- This part hangs a pump and a flow meter under the flat floor of a drone's spray tank.
- Datum: the centre of four M5 blind nuts in the floor, at x = ±43, y = ±32 mm. The part lies flat against the floor.
- Pump: four M4 threads in its top, at x = ±20, y = −38 and −68. It is 76 mm wide over its ports and reaches from y = −80 to y = 43.
- Flow meter: two M4 threads at x = 66, y = ±9. Its top is level with the pump's.
- Together they weigh about 0.5 kg with fittings; landings reach 3 g.
- Pump and meter are screwed on first, at the bench, and the set then goes up to the tank.
- Pesticide drips and hose washing.
- Needed: 300 a year.

Everything lies in one plane, so a flat plate does the job. It is cut by laser from 3 mm 5052 sheet, which needs no tool at this volume, and anodised against the chemicals.

The upper face lies on the tank, so the six M4 screws that come down into pump and meter can't stand proud. Their holes are countersunk 9 mm across in a jig. The cone is 2.25 mm deep, which 3 mm sheet can hold. The four M5 holes are plain 5.5 mm, since those screws go in from below.

The load is only about 15 N at 3 g, so I cut a 56 × 50 mm window between the nuts to save mass. The outline narrows toward the pump's front and steps out on one side to carry the meter. Its corners are rounded by 5 to 8 mm.

CAD program (OpenSCAD, mm):

```openscad
// Pump plate. The centre of the four nuts lies at x = 0, y = -118; the upper face, at z = 3, lies on the tank.

$fn = 96;
eps = 0.5;

SIDES = [1, -1];
CLEAR_4 = 4.5; // ISO 273 clearance holes
CLEAR_5 = 5.5;
SINK_4 = 9; // countersinks for ISO 10642 heads

function corners(x, y) = [[x, y], [-x, y], [-x, -y], [x, -y]];

PUMP_PLATE_NUTS = [for (p = corners(43, 32)) [p.x, -118 + p.y]];
PUMP_PLATE_T = 3;
PUMP_FRONT = -198;
PUMP_W = 76;
METER = [66, -118];
PUMP_SCREWS = [for (p = corners(20, 15)) [p.x, PUMP_FRONT + 27 + p.y]];
METER_SCREWS = [for (s = SIDES) [METER.x, METER.y + s * 9]];

front = PUMP_FRONT + 1;
rear = PUMP_PLATE_NUTS[0].y + 10;
back = PUMP_PLATE_NUTS[2].y - 10;
edge = METER.x + 12;

function unit(v) = v / norm(v);

// The points of an arc of radius r that rounds the corner at here.
function arc(before, here, after, r) =
    let (
        u = unit(before - here),
        v = unit(after - here),
        angle = acos(u * v),
        centre = here + unit(u + v) * r / sin(angle / 2),
        start = here + u * r / tan(angle / 2) - centre,
        from = atan2(start.y, start.x),
        turn = (u.y * v.x - u.x * v.y > 0 ? 1 : -1) * (180 - angle),
        steps = ceil($fn * abs(turn) / 360)
    )
    [for (i = [0 : steps]) centre + r * [cos(from + turn * i / steps), sin(from + turn * i / steps)]];

// An anticlockwise polygon of [x, y, corner radius].
module outline(points) {
    n = len(points);
    spots = [for (p = points) [p.x, p.y]];
    polygon([
        for (i = [0 : n - 1])
            each arc(spots[(i + n - 1) % n], spots[i], spots[(i + 1) % n], points[i][2])
    ]);
}

// A level rectangle with round corners.
module slab(xs, ys, radius) {
    outline([
        [xs[0], ys[0], radius],
        [xs[1], ys[0], radius],
        [xs[1], ys[1], radius],
        [xs[0], ys[1], radius]
    ]);
}

// A countersunk hole through the plate, with its mouth in the upper face.
module countersunk(d, sink) {
    r = d / 2;
    rotate_extrude()
        polygon([
            [0, -eps],
            [r, -eps],
            [r, PUMP_PLATE_T - (sink / 2 - r)],
            [sink / 2 + eps, PUMP_PLATE_T + eps],
            [0, PUMP_PLATE_T + eps]
        ]);
}

difference() {
    linear_extrude(PUMP_PLATE_T)
        difference() {
            outline([
                [-PUMP_W / 2, front, 5],
                [PUMP_W / 2, front, 5],
                [52, back, 8],
                [edge, METER.y - 18, 8],
                [edge, rear, 8],
                [-53, rear, 8],
                [-53, back, 8]
            ]);
            for (p = PUMP_PLATE_NUTS)
                translate(p)
                    circle(d = CLEAR_5);
            slab([-28, 28], [back + 18, rear - 16], 8);
        }
    for (p = concat(PUMP_SCREWS, METER_SCREWS))
        translate(p)
            countersunk(CLEAR_4, SINK_4);
}
```
